The control cabinet on our robot needs a door that seals against oil mist. Datum: middle of the cabinet's width, at the floor's underside, seen from the front.

- Fixed frame: opening from x = −182 to 170 and z = 57 to 488. Its face lies 22 mm behind the door's outer face and carries a foam strip 6 mm thick, to be squeezed to 4 mm.
- Free room for the door: x = −200 to 186, z = 35 to 510.
- Two hinges on the right: each leaf lies on the door's face with two M4 screws at x = 168.5, at z = 104.5 and 120.5, and at 424.5 and 440.5.
- Latch on the left at x = −171: M4 screws at z = 217.5 and 292.5, and an 18 mm barrel at z = 317.5.
- Earth: an M5 stud with a 13 mm flange, welded to the door's inner face at x = 120, z = 260.

It opens 120 degrees and is handled daily. 200 a year.

The foam needs a narrow edge pressing on it all round, and the door needs stiffness between hinges and latch. A shallow pan gives both: its turned-back rim is stiffener and sealing edge in one.

The rim is 18 mm deep. With the frame 22 mm behind the face, that leaves the 4 mm to which the foam is squeezed. The pan is 380.5 x 467 mm, which keeps 3 mm to the cabinet's left side, about 3 mm to the hinges and 4 mm above and below. Its rim lands outside the frame's opening on every side.

It is DC01 sheet, 1.5 mm thick, laser-cut and bent with a tight 1.5 mm inside radius so that the rim stands square on the foam. The corners are welded shut before coating; open ones would leak. The earth stud is welded on at the same stage, and its thread and flange are kept free of paint. The stud is a bought part with a model of its own, so this one shows the door without it.

The laser leaves the rim's cut edges sharp, and hands meet them every day. Both are therefore brushed round to 0.4 mm, after welding and before coating. Of the sheet's 1.5 mm that leaves 0.7 mm flat to press on the foam, and the rim keeps its depth.

The hinge and latch screws pass through 4.5 mm holes from inside, so none of these screws can be undone from outside. The barrel has an 18.5 mm hole.

The model, in CadQuery:

```python
"""Door. The origin is on its outer face, in the middle of the cabinet's width and 272.5 mm above the floor's underside; x points right, y down and z into the cabinet."""

import cadquery as cq


def pair(half, middle=0):
    return (middle - half, middle + half)


CLEAR = {3: 3.4, 4: 4.5, 5: 5.5, 6: 6.6, 8: 9, 16: 17.5}
SKIN = 1.5
CABINET_W, CABINET_H = 400, 545
PAN_H = 35
DOOR_DEPTH = 18
DOOR_GAP = 4
DOOR_Z = pair(CABINET_H / 2 - PAN_H - DOOR_GAP, CABINET_H / 2)
HINGE_W = 12
JAMB_X = CABINET_W / 2 - SKIN
DOOR_X = (3 - CABINET_W / 2, JAMB_X - HINGE_W - 3)
HINGES = pair(160)
LEAF_SCREWS = [(JAMB_X - HINGE_W / 2 - 24, y) for hinge in HINGES for y in pair(8, hinge)]
LATCH_X = -171
LATCH_AXIS = 45
LATCH_BARREL = 18
LATCH_SCREWS = [(LATCH_X, 55), (LATCH_X, -20)]


def block(xs, ys, zs):
    return (
        cq.Workplane("XY")
        .box(xs[1] - xs[0], ys[1] - ys[0], zs[1] - zs[0], centered=False)
        .translate((xs[0], ys[0], zs[0]))
    )


def inset(span, distance):
    return (span[0] + distance, span[1] - distance)


def pan(xs, ys, height, radius):  # the corner seams and reliefs are welded shut before coating; drawn as bent
    """A sheet on z = 0 with all four edges bent up."""
    zone = radius + SKIN + 0.5

    # the sheet with its left and right edges bent up
    span = inset(ys, zone)
    inside = block(inset(xs, SKIN), span, (SKIN, height)).edges("|Y and <Z").fillet(radius)
    sides = block(xs, span, (0, height)).edges("|Y and <Z").fillet(radius + SKIN).cut(inside)

    # the sheet with its top and bottom edges bent up
    span = inset(xs, zone)
    inside = block(span, inset(ys, SKIN), (SKIN, height)).edges("|X and <Z").fillet(radius)
    ends = block(span, ys, (0, height)).edges("|X and <Z").fillet(radius + SKIN).cut(inside)

    # above the bends the rims run on almost to the corners
    body = sides.union(ends)
    for x in (xs[0], xs[1] - SKIN):
        body = body.union(block((x, x + SKIN), inset(ys, SKIN + 0.3), (zone, height)))
    for y in (ys[0], ys[1] - SKIN):
        body = body.union(block(inset(xs, SKIN + 0.3), (y, y + SKIN), (zone, height)))
    return body


def drill(points, diameter):
    return cq.Workplane("XY").pushPoints(points).circle(diameter / 2).extrude(SKIN)


# the rim's cut edges are brushed round to 0.4 mm before coating; drawn square
result = (
    pan(DOOR_X, pair((DOOR_Z[1] - DOOR_Z[0]) / 2), DOOR_DEPTH, SKIN)
    .cut(drill(LEAF_SCREWS + LATCH_SCREWS, CLEAR[4]))
    .cut(drill([(LATCH_X, -LATCH_AXIS)], LATCH_BARREL + 0.5))
)
```
